- Job: hold fifteen pipette tips upright in a tub, by their collars. Colour: blue.
- Tips: shank about 15 mm, collar 17 to 18 across and up to 20 high, up to 148 below it. Collars at least 4 apart. A pipette pushes any tip with 30 N.
- Datum: middle of the plane on which the rack stands; y rearward, z up.
- Tub: mouth 118.8 × 78.8 here, narrowing 0.028 mm a side per mm down; rim at z 3.5, floor at z −135.9. Supports 1.2 wide reach 1.6 inward at x ±39 on the long walls and y ±26 on the end walls.
- Catches on the end walls: y ±31.2, 3 wide, 0.25 high, underside from z −8.0.
- Lid: underside at z 37; its front edge sweeps an 88 mm radius about y 47.5, z 3.5.
- Lifts out by hand with 5 to 20 N, also after 121 °C steam, which must get past it.
- Quantity: 100,000 a year.

The deck's height has a narrow window. Below z 12.1 the longest tip touches the floor; above z 17 a tall collar touches the lid. I put it at 14.

Holes of 15.5 mm at 23 × 24.5 mm leave 5 mm or more between collars. With tips and rack centred, the front collars pass inside the lid's sweep by 1.4 mm.

The piece is injection moulded in blue medical PP, which bears the steam. The deck is 1.6 mm, on 1 mm ribs 12.4 mm deep; thicker ribs would risk sink marks. The skirt, 117.6 × 78.0 mm, leaves a gap all round for steam.

Four corner legs, bevelled at their ends, guide the rack in from 1.2 mm aside. A slit frees a tongue 4.3 mm wide in each. Its nose presses the end wall by 0.15 mm and clicks under the catch with a 55° back, so a firm lift frees it. I estimate 10 N new and 6 N after steam, to be tested.

CAD program (CadQuery, mm):

```python
"""Rack. Origin: the middle of the skirt's lower edge."""

import cadquery as cq
from math import radians, tan

LENGTH, WIDTH, HEIGHT = 123, 83, 142  # outside, at the rim on which the lid lands
WALL = 1.5
BLEND = 0.35  # in inside corners
CORNER = 6.5
TAPER = 4  # a side, from rim to floor
SLOPE = TAPER / HEIGHT
RIB_DRAFT = 0.5
LUG_DRAFT = 1
SHUT_OFF = 3
BAND = 0.5
MOUTH_INSET = BAND + WALL
SEAT = 3.5  # below the rim
SEAT_INSET = MOUTH_INSET + SEAT * SLOPE
COLUMNS, ROWS, PITCH_X, PITCH_Y = 5, 3, 23, 24.5
HOLE, LEAD_IN = 15.5, 0.6  # no standard: for 10 ml tips that hang 148 at most below a collar 17 to 18 across and up to 20 high
SKIRT, SKIRT_DRAFT, DECK_EDGE = 14, 3, 2
SKIRT_WALL, DECK, GRID_RIB = 1.4, 1.6, 1
GATE_X, GATE, DIMPLE, DIMPLE_DEPTH = 1.5 * PITCH_X, 1.4, 3.5, 0.3  # two gate pips, sunk in the deck
PLAY_X, PLAY_Y = 0.6, 0.4  # a side, at the seat
RACK_LENGTH, RACK_WIDTH = LENGTH - 2 * (SEAT_INSET + PLAY_X), WIDTH - 2 * (SEAT_INSET + PLAY_Y)
RACK_CORNER = CORNER - MOUTH_INSET
LEG, LEG_WIDTH = 10.5, 10
LEG_LEAD, LEG_BEVEL = 0.7, 15  # the legs' ends find the mouth from 1.2 aside
SLIT, TONGUE_END = 1.2, 0.6
TONGUE = LEG_WIDTH - RACK_CORNER - SLIT
TONGUE_Y = RACK_WIDTH / 2 - LEG_WIDTH + TONGUE / 2
NOSE_DROP, NOSE_LAND, NOSE_BACK = 8.2, 0.3, 55
NOSE_PRESS = 0.15  # takes up the mouldings' scatter with 0.3 N; when steam has relaxed it, the tub's catches still hold 6 N
NOSE, NOSE_RISE = PLAY_X - NOSE_DROP * SLOPE + NOSE_PRESS, 1 / tan(radians(NOSE_BACK))


def front(width=WIDTH):
    """A section through the front edge of an outline so wide: outward from it, and up."""
    return cq.Workplane(cq.Plane(origin=(0, -width / 2, 0), xDir=(0, -1, 0), normal=(-1, 0, 0)))


def outline(inset=0, height=0):
    """The rack's rounded outline, inset, at a height."""
    return (
        cq.Workplane("XY", origin=(0, 0, height))
        .rect(RACK_LENGTH - 2 * RACK_CORNER, RACK_WIDTH - 2 * RACK_CORNER)
        .offset2D(RACK_CORNER - inset)
    )


def tray(inset=0, deck=0):
    """The outside of the rack's skirt and deck; with an inset, the room under them."""
    block = outline(inset).extrude(SKIRT - deck, taper=SKIRT_DRAFT)
    return block.faces(">Z").edges().fillet(DECK_EDGE - inset)


def in_rib_corner(edge):
    """Whether an edge runs along the side of a rib, above the rib's lower edge."""
    c = edge.Center()
    beside_x = any(abs(abs(c.x) - x) < GRID_RIB for x in (PITCH_X / 2, 1.5 * PITCH_X))
    beside_y = abs(abs(c.y) - PITCH_Y / 2) < GRID_RIB
    return c.z > 0.1 and (beside_x or beside_y)


lean = NOSE_DROP * tan(radians(RIB_DRAFT))

# ribs, which give each tip a cell
under_deck = cq.Workplane("XY", origin=(0, 0, SKIRT - DECK))
cross_ribs = (
    under_deck.rarray(PITCH_X, 1, COLUMNS - 1, 1)
    .rect(GRID_RIB, WIDTH)
    .extrude(-SKIRT, taper=RIB_DRAFT)
)
long_ribs = (
    cq.Workplane("XY", origin=(0, 0, SKIRT - DECK))
    .rarray(1, PITCH_Y, 1, ROWS - 1)
    .rect(LENGTH, GRID_RIB)
    .extrude(-SKIRT, taper=RIB_DRAFT)
)
cells = tray(SKIRT_WALL, DECK).cut(cross_ribs).cut(long_ribs)

legs = (
    outline()
    .extrude(-LEG, taper=LUG_DRAFT)
    .cut(outline(SKIRT_WALL).extrude(-LEG, taper=-LUG_DRAFT))
    .cut(cq.Workplane("XY").rect(RACK_LENGTH - 2 * LEG_WIDTH, WIDTH).extrude(-LEG, taper=-LUG_DRAFT))
    .cut(cq.Workplane("XY").rect(LENGTH, RACK_WIDTH - 2 * RACK_CORNER).extrude(-LEG, taper=-LUG_DRAFT))
    .intersect(outline(LEG_LEAD, -LEG).extrude(LEG, taper=-LEG_BEVEL))  # lead-in
)

tongue = (
    front(RACK_LENGTH)
    .polyline([
        (0, 0), (-SKIRT_WALL, 0), (-LEG_LEAD - TONGUE_END, -LEG), (-LEG_LEAD, -LEG), (NOSE, -NOSE_DROP - NOSE_LAND),
        (NOSE, -NOSE_DROP), (lean, (NOSE - lean) * NOSE_RISE - NOSE_DROP),
    ])
    .close()
    .extrude(2 * TONGUE, both=True)
    .intersect(cq.Workplane("XY").rect(TONGUE, 2 * WIDTH).extrude(-LEG, taper=SHUT_OFF))
)

rack = tray().cut(cells)
rack = rack.edges().filter(in_rib_corner).fillet(BLEND)
rack = (
    rack.faces(">Z")
    .workplane(origin=(0, 0, SKIRT))
    .rarray(PITCH_X, PITCH_Y, COLUMNS, ROWS)
    .cskHole(HOLE, HOLE + 2 * LEAD_IN, 90)
)
rack = (  # gate dimples
    rack.faces(">Z")
    .workplane(origin=(0, 0, SKIRT))
    .rarray(2 * GATE_X, 1, 2, 1)
    .circle(DIMPLE / 2)
    .circle(GATE / 2)
    .cutBlind(-DIMPLE_DEPTH)
)
rack = rack.union(legs)
for angle in (90, 270):
    for x in (-TONGUE_Y, TONGUE_Y):
        rack = rack.union(tongue.translate((x, 0, 0)).rotate((0, 0, 0), (0, 0, 1), angle))

result = rack
```
